Two long members, one low and one high, tie together the end plates of a walking robot's body.

- The end plates' inner faces are 1086 mm apart.
- Each plate has four holes for M5 screws, at ±13 mm across and ±6.5 mm up from the member's axis.
- Two bulkheads, 215 mm each side of the middle, have cutouts 40.6 mm wide. A cutout is open on one side; its closed edge is 15 mm from the axis.
- A load on the front plate pulls one member and pushes the other with up to 435 N.
- The lower member takes an earth terminal with an M4 screw on its upper face, 470 mm from the middle.
- Used indoors; two a year, preferably alike.

The force is small: 435 N on a 40 x 30 mm bar is 0.4 MPa. What decides the section is the screws. Four M5 threads at ±13 and ±6.5 mm need metal right across the end, which a tube would offer only with plugs welded or glued in. A solid bar of 6061-T6 has it already, with 4.5 mm or more outside each thread. At 1086 mm it weighs about 3.5 kg, which is the price of that simplicity.

The bar is sawn to length, and its ends are tapped 16 mm deep in a jig. At 40 mm wide it slides through the cutouts with 0.3 mm on each side. The M4 earth thread is repeated at the other end, so the bar can go in either way round and the same piece serves above and below.

CAD program (OpenSCAD, mm):

```openscad
// Beam.

$fn = 96;

PLATE = 12;
END_Y = 555;
EDGE_THREAD = 16;
BEAM_W = 40;
BEAM_H = 30;
BEAM_SCREWS = [for (x = [-13, 13], z = [-6.5, 6.5]) [x, z]];
BEAM_L = 2 * (END_Y - PLATE);
EARTH_Y = 470;      // the earth screw's place from the middle
EARTH_THREAD = 14;  // its hole's depth

eps = 0.01;

// A hole down from the origin.
module hole(d, depth) {
    translate([0, 0, -depth])
        cylinder(d = d, h = depth + eps);
}

// The lower and the upper member alike: X across, Y up, Z along it from the middle.
module beam() {
    difference() {
        cube([BEAM_W, BEAM_H, BEAM_L], center = true);

        for (end = [0, 1], point = BEAM_SCREWS)
            mirror([0, 0, end])
                translate([point[0], point[1], BEAM_L / 2])
                    hole(5, EDGE_THREAD);

        for (z = [-EARTH_Y, EARTH_Y])
            translate([0, BEAM_H / 2, z])
                rotate([-90, 0, 0])
                    hole(4, EARTH_THREAD);
    }
}

beam();
```
